Two drone batteries stand side by side on a tray under straps, and something at each end must keep them from sliding and from rubbing together. Each pack is 92 mm wide, 160 mm long and 96 mm high, with 4 mm rounded edges. Their centre lines are 100 mm apart, and rubber pads lift them 2 mm off the tray. Measure from the middle of the row, 1 mm beyond the packs' ends: the tray has 3.4 mm holes 50 mm to each side and 10 mm further out. The crew lowers packs in from above with gloves on. With the aircraft on its nose, one end takes the weight of both packs, 63 N. Build 120 a year for dusty outdoor work.

One part per end does both jobs: a low wall stops the packs' ends, and three fingers keep them in line. It is printed in PA12, which will not cut a pack's wrapping and needs no mould.

The wall is 199 mm long, 14 mm high and 3 mm thick. That reaches 12 mm up the packs, well past their rounded edges, yet is low enough to lift a pack over. Its top edge is bevelled to guide the pack down.

The middle finger is 7 mm wide and 20 mm long and holds the packs apart. The outer ones are 3 mm thick and 10 mm long. Each pack has 93 mm for its 92 mm width, so it drops in without force.

A 14 mm foot takes two M3 screws. With 63 N pushing about 8 mm up, the 3 mm section sees under 2 MPa. A small bevel strengthens the corner.

The model, in CadQuery:

```python
"""Pack stop. Origin: the foot of the face that the packs' ends meet. Its three fingers hold the packs apart and in line."""

import cadquery as cq

M3_CLEAR = 3.4
PACK = (92, 160, 96)
PACK_X = 50
PACK_PLAY = 0.5
CHOCK_H, CHOCK_T, CHOCK_FOOT, CHOCK_SCREW, CHOCK_FINGER = 14, 3, 14, 10, 20
STRAP_X = PACK_X + PACK[0] / 2

between, outside = 2 * (PACK_X - PACK_PLAY) - PACK[0], STRAP_X + PACK_PLAY

body = (
    cq.Workplane("YZ")
    .polyline([(0, 0), (CHOCK_FOOT, 0), (CHOCK_FOOT, CHOCK_T), (CHOCK_T + 2, CHOCK_T), (CHOCK_T, CHOCK_T + 2), (CHOCK_T, CHOCK_H), (1, CHOCK_H), (0, CHOCK_H - 2)])
    .close()
    .extrude(outside + CHOCK_T, both=True)
)
middle_finger = (
    cq.Workplane("XZ", origin=(0, CHOCK_T, CHOCK_H / 2))
    .rect(between, CHOCK_H)
    .extrude(CHOCK_T + CHOCK_FINGER)
)
outer_fingers = (
    cq.Workplane("XZ", origin=(0, CHOCK_T, CHOCK_H / 2))
    .rarray(2 * outside + CHOCK_T, 1, 2, 1)
    .rect(CHOCK_T, CHOCK_H)
    .extrude(CHOCK_T + CHOCK_FINGER / 2)
)
screw_holes = (
    cq.Workplane("XY")
    .pushPoints([(-PACK_X, CHOCK_SCREW), (PACK_X, CHOCK_SCREW)])
    .circle(M3_CLEAR / 2)
    .extrude(CHOCK_H)
)

result = body.union(middle_finger).union(outer_fingers).cut(screw_holes)
```
